We need one pin that serves all six leg joints of a 390 t machine, 72 pins a year. Depths run from the outer face where the pin enters.

- Foot joint: lug 80 mm, leg 120 mm, lug 80 mm, with 0.5 mm gaps.
- Head joint: plate 60 mm, leg 140 mm, 0.5 mm gaps, then a blind socket from 201 to 284 mm.
- Front joint: leg 200 mm, then a blind socket from 200 to 284 mm.

The lugs, the plate and the front leg are bored 140.00 mm and must grip the pin. The rear legs and the sockets are bored 140.20 mm. The load across any joint reaches 1.5 MN, and the rear legs rock by about a degree. The pins go in from outside and must not pass through.

The front joint decides the strength, because there the pin works in single shear: 1.5 MN over 15,400 mm² is 97 MPa. Behind an 8 mm lead-in, 72 mm of the pin bears in the socket. The load acts 36 mm from the joint and bends the pin to about 200 MPa there, and to an estimated 330 MPa some 50 mm inside the leg, where the bending peaks. Alloy steel 42CrMo4 carries that with a good margin.

The body is 140.06 mm in diameter. It presses into the 140.00 mm bores with 0.06 mm and leaves 0.14 mm in the others, so one size both grips and turns. At 280 mm long it stops 4 mm short of the sockets' floors and 1 mm short of the far lug's face.

A head of 175 x 20 mm stops it at the entry. The pin is turned from bar in one piece, left bare and oiled for pressing in.

The part in FreeCAD (millimetres):

```python
"""Leg pin."""

import FreeCAD as App
import Part
from FreeCAD import Vector

LEG_PIN_D, LEG_PIN_L, LEG_PIN_HEAD = 140, 280, (175, 20)


def headed_pin(d, length, head):
    """The section (radius, z) of a pin with a lead-in, hanging from its head."""
    r, head_r, top = d / 2, head[0] / 2, head[1]
    return [(0, -length), (r - 3, -length), (r, 8 - length), (r, 0), (head_r, 0), (head_r, top - 2), (head_r - 2, top), (0, top)]


LEG_PIN_SECTION = headed_pin(LEG_PIN_D + 0.06, LEG_PIN_L, LEG_PIN_HEAD)

points = [Vector(r, 0, z) for r, z in LEG_PIN_SECTION]
section = Part.Face(Part.makePolygon(points + points[:1]))
pin = section.revolve(Vector(0, 0, 0), Vector(0, 0, 1), 360)

result = pin
Part.show(result)
```
